When a truck's steering arm is pulled right down, it lands on a steel lip that juts from the arm's foot, and that lip needs support from below. The datum is the inner corner under the lip. From there the lip reaches out 31.5 mm and is 62 mm wide, and the foot's front wall, 65 mm wide and 6 mm thick, runs down about 78 mm. Both edges of that wall are bent back, at 14 mm outer radius, into side walls of the same plate. A person leaning with 800 N on the handles, 270 mm from the pivot, presses the arm onto the lip with some 4.1 kN, 20 mm out from the wall. 200 pieces a year.

Without support, the lip would bend the wall it stands on: 4,100 N at 23 mm from the wall's middle, on a section 65 by 6 mm, gives about 240 MPa, and mild steel yields at 235. A wedge in the corner turns that bending into a pull at the lip and a push low on the wall, and the side walls take both. A wall that stood alone would still bend below the wedge.

I saw it from 35 by 25 mm flat bar. One square cut and one 45° cut leave 27 mm against the wall and a 2 mm nose under the lip, so there is no feather edge to burn away in welding. It reaches out 25 mm, past the line where the arm lands. Over its 27 mm of height the couple is only about 3 kN. At 35 mm wide it leaves room for a weld on both sides.

CAD program (CadQuery, mm):

```python
"""Lip brace."""

import cadquery as cq

LIP_BRACE_W, LIP_BRACE = 35, 25


def make_lip_brace():
    """A wedge between the foot's face and its lip."""
    return (
        cq.Workplane("YZ")
        .polyline([(0, 0), (-LIP_BRACE, 0), (-LIP_BRACE, -2), (0, -LIP_BRACE - 2)])
        .close()
        .extrude(LIP_BRACE_W / 2, both=True)
    )


result = make_lip_brace()
```
